A camera ball tilts on two trunnions between the arms of a yoke. This part turns with one trunnion, ends the tilt at both limits, and marks the home position.

Angles count from the camera's line of sight; distances count outward from the arm's outer face.

- Trunnion: 17 mm, ending at 7.5 mm. A flat 8 mm from the axis, facing up at 90°, runs over its last 6 mm.
- Two fixed 4 mm pins stand in the arm on a 21 mm radius, 37° above and 102° below the line of sight. The ball must turn from 25° up to 90° down.
- A Hall switch faces the axis from behind, at 180°, with its face at 19 mm radius. It needs a 3 × 2 mm magnet.
- A cable turns just outside: stay within 9 mm.
- Motor torque at a stop: 1.3 N m.
- 60 a year.

A plain ring does all three jobs if its radial holes are placed right. It is turned from aluminium 6061, 32 mm outside and 7 mm wide, and the holes are made in a jig. At 16 mm radius it passes inside the pins and 3 mm from the switch.

The stop itself is a hardened 4 mm dowel pressed into a reamed hole at 0°, reaching out to 25 mm radius. Two 4 mm pins on a 21 mm radius touch 11.0° before their centres meet, so the ball stops at 26° up and 91° down, just past its range.

At a stop 1.3 N m is 62 N at the dowel. It stands 5 mm out of the ring there, which bends it with 49 MPa.

An M4 set screw at 90° bears on the trunnion's flat, so the ring can't slip round. The magnet's pocket, 3.1 mm wide and 2 mm deep, lies opposite the dowel.

The part in CadQuery (millimetres):

```python
"""Stop collar. z = 0 is its inner end, 0.5 mm out from the arm's outer face; z points outward, x along the line of sight and y up."""

import cadquery as cq

PIN_FIT = -0.02

collar = (
    cq.Workplane("XY")
    .circle(16)
    .circle(8.52)
    .extrude(7)
    .edges("%CIRCLE")
    .chamfer(0.3)
)
collar = collar.cut(cq.Workplane("XZ", origin=(0, 16, 3.5)).circle(4 / 2).extrude(9))
collar = collar.cut(
    cq.Workplane("YZ", origin=(16, 0, 3.5)).circle((4 + PIN_FIT) / 2).extrude(-9)
)  # for the stop finger
collar = collar.cut(
    cq.Workplane("YZ", origin=(-16, 0, 3.5)).circle(3.1 / 2).extrude(2)
)  # for the home magnet

result = collar
```
